Design the spacer that joins the two ends of a robot's forearm.
- At each end sits a turned flange 20 mm across. Its spigot is 7.03 mm in diameter and 12 mm long, with a 0.5 mm radius at the root, and is pressed in until the flange touches.
- The flanges' inner faces are 49 mm apart.
- A spring pin, 2.5 x 10 mm, goes across each spigot 6.5 mm from the flange's face. The two pins are parallel, since they set the flanges' bolt holes in line.
- Bending from any side reaches 1.08 N m when a servo stalls.
- A servo lifts it, so it should be light. A cable tie grips its outside.
- 2,000 a year, for indoor use.

A round tube resists bending equally from every side and is stocked at the size needed. I take 10 x 2 mm drawn 6061-T6, sawn to 49 mm. The 10 mm pin just fills its diameter.

The 6 mm bore is drilled out to 6.8 mm and reamed to 7 mm at each end, which gives the spigot 0.03 mm of press. The seat is 13.5 mm deep, 1.5 more than the spigot, so the flange touches the end before the spigot bottoms. A 0.6 mm chamfer at the mouth clears the root radius. The pin holes are then drilled across, both in the same direction.

The weakest section is at a pin hole, where the wall is 1.5 mm. With the holes at the most stressed fibres and no help from the spigot, the second moment is about 236 mm⁴, so 1,080 x 5 / 236 = 23 MPa. That is a small part of what 6061-T6 bears.

The press loads the wall far more. With a modulus of 69,000 MPa, 0.03 mm on a solid 7 mm spigot gives 69,000 x 0.03 x (1 - 0.49) / (2 x 7) = 75 MPa of pressure, and 75 x (100 + 49) / (100 - 49) = about 220 MPa of hoop tension at the seat. Together they reach about the yield point, which is 240 MPa at least, so the seat's surface and the edges of the pin holes give a little. The mean over the wall is 75 x 7 / 3 = 175 MPa, so the wall doesn't yield right through, and it keeps its grip. The press must not exceed 0.03 mm. The surface stays bare.

CAD program (FreeCAD, mm):

```python
"""Forearm tube."""

import FreeCAD as App
import Part
from FreeCAD import Vector

LEAD_IN = 0.3
TUBE_D, TUBE_L = 10, 49
TUBE_BORE, SEAT_D, SEAT_L = 6, 7, 13.5  # a reamed seat at each end
SPIGOT_ROOT_R = 0.5
SEAT_MOUTH = SPIGOT_ROOT_R + 0.1
PIN_AT = 6.5
PIN_D = 2.5


def end_circles(shape, radius):
    return [
        e for e in shape.Edges
        if isinstance(e.Curve, Part.Circle)
        and abs(e.Curve.Radius - radius) < 1e-4
        and min(abs(e.Curve.Center.z), abs(e.Curve.Center.z - TUBE_L)) < 1e-4
    ]


tube = Part.makeCylinder(TUBE_D / 2, TUBE_L)
tube = tube.cut(Part.makeCylinder(TUBE_BORE / 2, TUBE_L))
for z in (0, TUBE_L - SEAT_L):
    tube = tube.cut(Part.makeCylinder(SEAT_D / 2, SEAT_L, Vector(0, 0, z)))
tube = tube.makeChamfer(SEAT_MOUTH, end_circles(tube, SEAT_D / 2))
tube = tube.makeChamfer(LEAD_IN, end_circles(tube, TUBE_D / 2))
for z in (PIN_AT, TUBE_L - PIN_AT):
    tube = tube.cut(Part.makeCylinder(PIN_D / 2, 2 * TUBE_D, Vector(-TUBE_D, 0, z), Vector(1, 0, 0)))

result = tube
Part.show(result)
```
